Two arms reach past a tote in a rack, and at each tip a finger swings down behind the tote so that it can be dragged out. Design that finger. The datum is its pivot's axis, which runs along the arm.

The pivot is 10 mm thick and has a 3 mm cross hole at the finger's middle; the two must turn as one. The finger works in a slot 8.6 mm wide, whose walls take the pull. The slot is closed 11 mm outboard of the pivot. It swings 90 degrees, from upright to level. Level, it must reach well behind the tote, whose side is 41 mm inboard of the pivot. Upright, it must stay below the fork's cover, 138 mm above the pivot, and hide behind the arm's nose, which reaches 14 mm inboard.

The pull is 135 N, spread over the tote's end, or all 270 N at the tote's corner if it stands askew. The finger rubs on plastic totes all day. We need 2,000 a year.

Both load cases bend the finger about equally: 135 N at a mean of 85 mm gives 11.5 N m, and 270 N at 41 mm gives 11.1 N m.

The slot allows 8 mm of thickness. At the pivot the blade is 18 mm wide, of which the 10 mm bore leaves 8 mm. With the pin hole taken off, the section modulus is about 81 mm³ and the stress about 140 MPa. Stainless 304 yields above 200 MPa and stays bare, so no coating rubs off on the totes.

The blade is 130 mm long, which puts 89 mm behind the tote and leaves 8 mm under the cover when upright. It tapers to 12 mm at the tip and stays 9 mm or less from its centreline, hidden by the nose. Its corners are rounded so that they do not catch. Those at the heel, with a radius of 7 mm, swing within 9.8 mm of the pivot's axis and clear the slot's closed side by 1.2 mm; left square, they would reach 12.7 mm and jam.

It is laser-cut from plate. The bore is then reamed, and a 3 mm hole is drilled across for a spring pin.

The part in build123d (millimetres):

```python
"""Finger. Open, pointing up; the origin is on its pivot."""

import math
from build123d import *

def span(middle, size):
    return (middle - size / 2, middle + size / 2)


def both(half):
    return (-half, half)


CENTRE = [(0, 0)]
FINGER_L = 130
FINGER_T = 8
CROSS_PIN_D = 3
UNIT = {"x": Vector(1, 0, 0), "y": Vector(0, 1, 0), "z": Vector(0, 0, 1)}
CUT = Mode.SUBTRACT


def point(axis, level, u, v):
    return Vector({"x": (level, u, v), "y": (u, level, v), "z": (u, v, level)}[axis])


def across(axis, level):
    return {"x": Plane.YZ.offset(level), "y": Plane.XZ.offset(-level), "z": Plane.XY.offset(level)}[axis]


def outline(corners):
    """A sketch through corners (u, v) or (u, v, radius)."""
    with BuildSketch(mode=Mode.PRIVATE) as sketch:
        Polygon(*[c[:2] for c in corners], align=None)
        for radius in sorted({c[2] for c in corners if len(c) > 2 and c[2]}):
            spots = [c[:2] for c in corners if c[2:] == (radius,)]
            fillet([v for v in sketch.vertices() if any(math.dist((v.X, v.Y), s) < 1e-4 for s in spots)], radius)
    return sketch.sketch


def symmetric(half):
    return half + [(-c[0], *c[1:]) for c in reversed(half)]


def prism(axis, reach, shape, mode=Mode.ADD):
    sketch = outline(shape) if isinstance(shape, list) else shape
    return extrude(across(axis, min(reach)) * sketch, amount=abs(reach[1] - reach[0]), dir=UNIT[axis], mode=mode)


def rods(axis, reach, points, diameter, mode=Mode.ADD):
    with Locations(*[Plane(point(axis, sum(reach) / 2, *p), z_dir=UNIT[axis]) for p in points]):
        Cylinder(diameter / 2, abs(reach[1] - reach[0]), mode=mode)


def holes(axis, reach, points, diameter):
    rods(axis, reach, points, diameter, CUT)


def finger_blank():
    prism("y", span(0, FINGER_T), symmetric([(9, -9, 7), (9, 40, 20), (6, FINGER_L, 5)]))
    holes("y", span(0, FINGER_T), CENTRE, 10)


with BuildPart() as part:
    finger_blank()
    holes("x", both(9), CENTRE, CROSS_PIN_D)

result = part.part
```
